Job: take a stepper's torque into a strain wave gear at up to 3,500 rpm and 2.2 N m. Heights are from the motor face, in mm.
- Motor shaft Ø8, up to 25 long; a slit bush, 15 long, adapts thinner ones.
- Clamp collar: bore Ø11, at 5 to 15. It bears up to 11.5 and must stay on when slack. Its 2.5 mm pin points inward from -X at 7.5, to 4.5 from the axis.
- Bearing 17 x 35 x 10 at 18 to 28, and seal 20 x 30 x 5 at 29 to 34. The seal is in place before the shaft goes in from the gear side.
- Above the seal the opening is Ø26 up to 35.5, then Ø50.
- A coupling disc rests at 39. Its two lugs point down on X, 5.98 wide, 2.7 long, 13 to 17 from the axis.
- A cam with a Ø12.4 bore sits at 42 to 49 and must float sideways, but be held endwise. Other parts begin at 64.
- Yearly need 1,500.

Holding the motor shaft inside this one saves the length of a coupling, so an Ø8 bore runs up to 26, well into the bearing. The steel is 42CrMo4, turned, then milled and slit. The seal track and slots are hardened and ground.

Crossed 1 mm slits, 11.5 long, make four fingers. They end at 14.5, so 3 mm stays free beyond the collar's grip. One slit is widened to 2.7 for the collar's pin, and a circlip groove below keeps the slack collar on.

From the motor end the diameters rise, Ø11, 17, 20, then 34. The shaft slides through the seal from the gear side, and the bearing follows from the other, against the shoulder at 28 and a circlip.

The Ø34 disc, 3 thick, has two 6 mm slots right through, which leave the lugs 0.02 of play. An Ø12 stub gives the cam 0.2 of float each way, and its circlip groove holds the cam endwise.

CAD program (build123d, mm):

```python
"""Input shaft. Cross-slit sleeve for the 8 mm motor shaft, bearing seat, seal track and slotted driver. Origin: the motor face."""

import math
from build123d import *

EDGE = 0.3
LEAD = 0.5  # lead-in of pilots and seats
NOSE = 0.4  # radius in turned corners
DRILL_POINT = 140
SINK = 0.5  # a hole's mouth is countersunk this much wider
MOTOR_SHAFT_D, MOTOR_SHAFT_REACH = 8, 25
BEARING_BORE = 17
BEARING_W = 10
BEARING_CORNER = 0.2  # radius at the bearing's shoulder; a 6003 takes 0.3 at most, ISO 582
Z_BEARING = 18
Z_SHOULDER = Z_BEARING + BEARING_W
TRACK_D = 20
SHAFT_CLIP = (16.2, 1, 2.3, 3.8)  # DIN 471 17
CAM_CLIP = (11.5, 1, 1.8, 3.3)  # DIN 471 12
COLLAR_CLIP = (10.5, 1, 1.8, 3.3)  # DIN 471 11
CLIP_PLAY = 0.1
Z_SHAFT = 3
SLEEVE_D, SLEEVE_PLAY, SLEEVE_L, SLEEVE_SLIT_L, SLIT = 11, 0.01, 12, 11.5, 1
Z_DRIVER, DRIVER_H = 36, 3
STUB_D, Z_STUB_END = 12, 53
COLLAR_H = 10
KEY_AT = 2.5
KEYWAY_W = 2.7
Z_COLLAR = Z_SHAFT + SLEEVE_L - COLLAR_H
Z_KEY = Z_COLLAR + KEY_AT
Z_KEYWAY_END = Z_KEY + KEYWAY_W / 2 + LEAD
SLIDER_D = 34
SLIDER_H = 3
SLOT_W = 6
SLOT_END = 10.5
SLOT_CORNER = 2.2
Z_SLIDER = Z_DRIVER + DRIVER_H
Z_CAM = Z_SLIDER + SLIDER_H
CAM_WEB = 7
WASHER_H = 1
END_FLOAT = 0.2  # set by the choice of shim washer
Z_WASHER = Z_CAM + CAM_WEB + END_FLOAT
Z_CAM_CLIP = Z_WASHER + WASHER_H


def point_length(diameter):
    return diameter / 2 / math.tan(math.radians(DRILL_POINT / 2))


def chamfered(corners):
    """Corners are (diameter, z), (diameter, z, chamfer) or (diameter, z, -radius). Gives (r, z, radius) with the chamfers cut."""
    spots, points = [Vector(c[0] / 2, c[1]) for c in corners], []
    for k, (corner, here) in enumerate(zip(corners, spots)):
        size = corner[2] if len(corner) > 2 else 0
        if size > 0:
            ends = [here + (other - here).normalized() * size for other in (spots[k - 1], spots[(k + 1) % len(spots)])]
            points += [(end.X, end.Y, 0) for end in ends]
        else:
            points.append((here.X, here.Y, -size))
    return points


def half_section(corners):
    """The sketch that a turned piece is revolved from."""
    points = chamfered(corners)
    with BuildSketch(Plane.XZ) as sketch:
        Polygon(*[p[:2] for p in points], align=None)
        for r, z, radius in points:
            if radius:
                fillet(sketch.vertices().sort_by_distance((r, z, 0))[0], radius)
    return sketch.sketch


def blind_hole(diameter, depth, sunk=True):
    """A drilled hole with its mouth at the origin, running down."""
    mouth = [(diameter + SINK, 0), (diameter, -SINK / 2)] if sunk else [(diameter, 0)]
    with BuildPart() as hole:
        revolve(half_section([(0, 0), *mouth, (diameter, -depth), (0, -depth - point_length(diameter))]), Axis.Z)
    return hole.part


def upward(z):
    """Holes that enter a face at this height from below."""
    return Location((0, 0, z), (180, 0, 0))


def from_below(points, z=0):
    return Locations(*[Pos(x, y) * upward(z) for x, y in points])


neck, seat_clip, cam_clip = Z_SHAFT + SLEEVE_L, Z_BEARING - SHAFT_CLIP[1] - CLIP_PLAY, Z_CAM_CLIP + CAM_CLIP[1]
sleeve, collar_clip = SLEEVE_D - SLEEVE_PLAY, Z_COLLAR - COLLAR_CLIP[1] - CLIP_PLAY
with BuildPart() as shaft:
    revolve(half_section([
        (0, Z_SHAFT), (sleeve, Z_SHAFT, EDGE), (sleeve, collar_clip), (COLLAR_CLIP[0], collar_clip), (COLLAR_CLIP[0], Z_COLLAR), (sleeve, Z_COLLAR),
        (sleeve, neck, -NOSE), (BEARING_BORE, neck, LEAD),
        (BEARING_BORE, seat_clip), (SHAFT_CLIP[0], seat_clip), (SHAFT_CLIP[0], Z_BEARING), (BEARING_BORE, Z_BEARING),
        (BEARING_BORE, Z_SHOULDER, -BEARING_CORNER), (TRACK_D, Z_SHOULDER, LEAD), (TRACK_D, Z_DRIVER, -NOSE),
        (SLIDER_D, Z_DRIVER, EDGE), (SLIDER_D, Z_SLIDER, EDGE), (STUB_D, Z_SLIDER, -NOSE),
        (STUB_D, Z_CAM_CLIP - CLIP_PLAY), (CAM_CLIP[0], Z_CAM_CLIP - CLIP_PLAY), (CAM_CLIP[0], cam_clip), (STUB_D, cam_clip),
        (STUB_D, Z_STUB_END, LEAD), (0, Z_STUB_END)]), Axis.Z)
    with from_below([(0, 0)], Z_SHAFT):
        add(blind_hole(MOTOR_SHAFT_D, MOTOR_SHAFT_REACH - Z_SHAFT + 1), mode=Mode.SUBTRACT)
    with BuildSketch(Plane.XY.offset(Z_SHAFT)):
        Rectangle(2 * SLEEVE_D, SLIT)
        Rectangle(SLIT, 2 * SLEEVE_D)
    extrude(amount=SLEEVE_SLIT_L, mode=Mode.SUBTRACT)
    with BuildSketch(Plane.YZ):  # one slit is widened for the collar's pin
        with Locations((0, Z_SHAFT)):
            SlotOverall(2 * (Z_KEYWAY_END - Z_SHAFT), KEYWAY_W, 90)
    extrude(amount=-SLEEVE_D, mode=Mode.SUBTRACT)
    with BuildSketch(Plane.XY.offset(Z_DRIVER)):
        with PolarLocations(SLOT_END + SLOT_W, 2):
            RectangleRounded(2 * SLOT_W, SLOT_W, SLOT_CORNER)
    extrude(amount=DRIVER_H, mode=Mode.SUBTRACT)

result = shaft.part
```
